- Turned by a knob, it raises and lowers a mower's cutter and carries its weight.
- Datum: upper face of a fixed steel strap, z 0; the turning axis.
- Strap: 2 thick, with a 20.4 hole. It must catch the cam when the knob is off.
- Followers: two steel pins, 5 across, opposite each other, reaching in to radius 27.5. Their undersides must stand at z 4.8, 14.8, 24.8, 34.8 and 44.8, one setting every 36°.
- Roof bore: 12.2 across, z 46.8 to 58.3, with a 12 x 2 O-ring in its lower end.
- Knob: socket 9.1 with flats 7.1, from z 58.3 to 65.8; a screw enters from above. At the middle setting the flats lie parallel to the pins. Turned clockwise, seen from above, it raises the cutter. A sprung ball holds it at each setting.
- Room: radius 37.1; a motor comes up to z -4.2.
- Load: 8 N on the pins, with vibration; no grease.
- 30,000 a year.

Steel pins slide on this part dry, so it is acetal. Two equal stairs stand opposite each other and share the 8 N, which keeps the cutter from tipping.

Each stair has four ramps over 144°, and the 36° left over lengthens the end lands. At the middle of the wall's thickness the lands are flat for at least 3.7 mm, so the weight can't turn the cam there, and the knob's sprung ball holds it against vibration. The ramps between them climb at 31°. At 32 mm radius, with friction of 0.15, lifting takes about 0.22 N m.

The stairs are a wall of outer radius 34, 3.4 thick at its foot and 2.5 at full height, on a 2.5 mm floor. From the floor rises a spindle, cored from below so that its wall stays near 2.5 up to the journal, whose top is 4.8 thick round the screw's hole. It ends in a 12 mm journal for the bore and O-ring, then in a 9 mm end with flats for the knob and a hole for its screw.

A spigot of 19.6 centres the cam in the strap. The floor runs 0.3 above the strap and settles on it when the knob comes off.

The part in build123d (millimetres):

```python
"""Height cam. Two opposed stairs of five lands on a floor, round a spindle.

z 0 is the floor's underside, which runs 0.3 above the strap's upper face.
DISH_Z, CAM_Z, CAM_LAND_Z, JOURNAL_Z and SPINDLE_TOP are heights above the lawn.
"""

import math
from build123d import *

DRAFT = 0.6
THIN = 2.5
PILOT = {2.2: 1.7, 2.9: 2.3, 3.5: 2.8, 4.2: 3.3}  # cored holes for thread-forming screws
COVE = 1.2
DISH_Z = 197.5
HEIGHTS, HEIGHT_STEP, CLICK = (20, 30, 40, 50, 60), 10, 36  # degrees from click to click
CAM_Z, CAM_R, CAM_WALL, CAM_LAND_Z, CAM_LAND = 139.5, 34, 3.4, 144, 4.6
JOURNAL_D, JOURNAL_Z, SPINDLE_D, SPINDLE_FLATS, SPINDLE_TOP = 12, 186, 9, 7, 205
BEARER_T = 2
CAM_SPIGOT_D = 19.6


def slope(degrees):
    return math.tan(math.radians(degrees))


def across(axis, at):
    """The sketch plane square to an axis; its coordinates are (y, z), (x, z) or (x, y)."""
    return {"x": Plane.YZ.offset(at), "y": Plane.XZ.offset(-at), "z": Plane.XY.offset(at)}[axis]


def way(axis, length=1):
    return Vector(*(length * (axis == name) for name in "xyz"))


def outline(corners, radius=0):
    """A flat polygon with rounded corners."""
    face = Face(Wire.make_polygon([(*c, 0) for c in corners]))
    return face.fillet_2d(radius, face.vertices()) if radius else face


def prism(face, start, end, axis="z", draft=DRAFT):
    """The face at start, drawn along the axis to end and narrowing by the draft."""
    placed = across(axis, start) * (face if isinstance(face, Face) else outline(face))
    run = way(axis, end - start)
    if not draft:
        return Solid.extrude(placed, run)
    return Solid.extrude_taper(placed if placed.normal_at().dot(run) > 0 else -placed, run, draft)


def block(u0, u1, v0, v1, start, end, axis="z", radius=0, draft=DRAFT):
    return prism(outline([(u0, v0), (u1, v0), (u1, v1), (u0, v1)], radius), start, end, axis, draft)


def post(u, v, d, start, end, axis="z", draft=DRAFT):
    """Round, d across at start, narrowing toward end; a negative draft widens it."""
    foot = Plane(across(axis, start).from_local_coords((u, v)), z_dir=way(axis, end - start))
    length = abs(end - start)
    return Solid.make_cone(d / 2, d / 2 - length * slope(draft), length, foot) if draft else Solid.make_cylinder(d / 2, length, foot)


def pilot(u, v, screw, start, end, axis="z"):
    """The cored hole for a thread-forming screw that enters at start."""
    return post(u, v, PILOT[screw] + 0.1, start, end, axis)


def corners_at(sketch, *points):
    return [sketch.vertices().sort_by_distance((*point, 0))[0] for point in points]


def double_d(d, flats, start, end):
    return post(0, 0, d, start, end) & block(-flats / 2, flats / 2, -d, d, start, end)


mean = CAM_R - CAM_WALL / 2
land0, shoulder, top = CAM_LAND_Z - CAM_Z, JOURNAL_Z - 0.3 - CAM_Z, SPINDLE_TOP - CAM_Z
high = land0 + HEIGHTS[-1] - HEIGHTS[0]
reach = mean * slope(CLICK / 2)  # from a ramp's middle to a land's
run = reach - CAM_LAND / 2
with BuildPart() as cam:
    with BuildSketch(Plane.XZ) as profile:
        Polygon((CAM_SPIGOT_D / 2, 0), (CAM_R - 0.8, 0), (CAM_R, 0.8), (CAM_R - 0.45, high), (CAM_R - CAM_WALL + 0.45, high), (CAM_R - CAM_WALL, THIN), (10.4, THIN), (9, shoulder), (JOURNAL_D / 2, shoulder),
                (JOURNAL_D / 2 - 0.11, DISH_Z - CAM_Z - 0.8), (JOURNAL_D / 2 - 0.5, DISH_Z - CAM_Z - 0.2), (0, DISH_Z - CAM_Z - 0.2), (0, shoulder + 6), (3, shoulder + 6),
                (3.2, shoulder - THIN), (6.6, shoulder - THIN), (7.9, -BEARER_T), (CAM_SPIGOT_D / 2 - 0.5, -BEARER_T), (CAM_SPIGOT_D / 2, 0.8 - BEARER_T), align=None)
        fillet(corners_at(profile, (CAM_R - CAM_WALL, THIN), (10.4, THIN), (6.6, shoulder - THIN), (3, shoulder + 6)), COVE)
        fillet(corners_at(profile, (CAM_SPIGOT_D / 2, 0), (JOURNAL_D / 2, shoulder)), 0.5)
    revolve(axis=Axis.Z)
    for half in (90, 270):
        for k in range(len(HEIGHTS) - 1):
            low = land0 + k * HEIGHT_STEP
            back = -reach - (4 if not k else 0.5)
            ramp = prism([(back, low), (-run, low), (run, low + HEIGHT_STEP), (reach, low + HEIGHT_STEP), (reach, high + 1), (back - 0.8, high + 1)], CAM_R - 12, CAM_R + 2, "x", 0)
            add(ramp.rotate(Axis.Z, half + (k - 1.5) * CLICK), mode=Mode.SUBTRACT)
    add(double_d(SPINDLE_D, SPINDLE_FLATS, DISH_Z - CAM_Z - 1, top))
    add(pilot(0, 0, 2.9, top, top - 11.5), mode=Mode.SUBTRACT)

result = cam.part
```
